A small desk-top robot arm turns on a servo that hangs shaft down, and this piece holds that servo's horn still on the base; 300 are needed a year, for indoor use. Take the turning axis as origin, x to the right and y to the rear: the base plate below offers M3 threads at (−20, 20.5), (19.5, −9) and (14, 42), and a 3 mm deep slot, 7 mm wide, whose round ends are centred on the axis and on y = 12. The horn lies on top along +y, is 14 mm long, and has 1.6 mm holes at 6, 8, 10 and 12 mm from the axis and an M2 centre screw driven from below. The servo stalls at 0.22 N m, and there is room for 40 mm to the left, 26 mm to the right, 20 mm to the front and 55 mm to the rear.

The piece has to pass 0.22 N m from the horn to three given threads, all in one plane, so a flat plate does it. I cut it by laser from 3 mm acrylic, which needs no tool.

Two 2 mm screws come up from below into the horn's holes at 8 and 12 mm. Their heads are 3.6 mm wide, so neighbouring holes 2 mm apart could not both be used. The heads lie in the slot of the base plate. The centre hole is only 2.2 mm, so the M2 screw's head clamps the horn's hub to the plate.

Even if the nearest base screw took all the torque, it would see 0.22 / 0.0215 = 10 N. The outline keeps about 3 mm of material round each of the three 3.2 mm holes. There is a fourth hole of the same size at the rear left.

The model, in CadQuery:

```python
"""Pedestal plate. The turning axis, from which the brief measures, stands at AXIS and not at the origin; x and y run the same way."""

import cadquery as cq

T = 3  # the sheet's thickness
CLEAR_D = 3.2  # an M3 screw passes
SMALL_D = 2.2
HORN_RADII = (6, 8, 10, 12)  # the holes that a horn comes with
AXIS = (8, -24)  # the base axis
# corners (x, y, radius)
PEDESTAL = [(-9.5, -37.5, 4), (32.5, -37.5, 4), (32.5, 24, 4), (-12, 18.5, 4), (-19, -4, 50)]
PEDESTAL_SCREWS = [(-12, -3.5), (27.5, -33), (22, 18)]
PEDESTAL_HOLE = (-9.5, 13.5)

BASE_HORN_HOLES = [(AXIS[0], AXIS[1] + r) for r in (HORN_RADII[1], HORN_RADII[-1])]

plate = cq.Workplane("XY").polyline([(x, y) for x, y, r in PEDESTAL]).close().extrude(T)
for x, y, r in PEDESTAL:
    plate = plate.edges(cq.selectors.NearestToPointSelector((x, y, T / 2))).fillet(r)

plate = (
    plate.faces(">Z")
    .workplane(origin=(0, 0, T))
    .pushPoints([*PEDESTAL_SCREWS, PEDESTAL_HOLE])
    .hole(CLEAR_D)
    .pushPoints([AXIS, *BASE_HORN_HOLES])  # the centre screw clamps the horn's hub on it
    .hole(SMALL_D)
)

result = plate
```
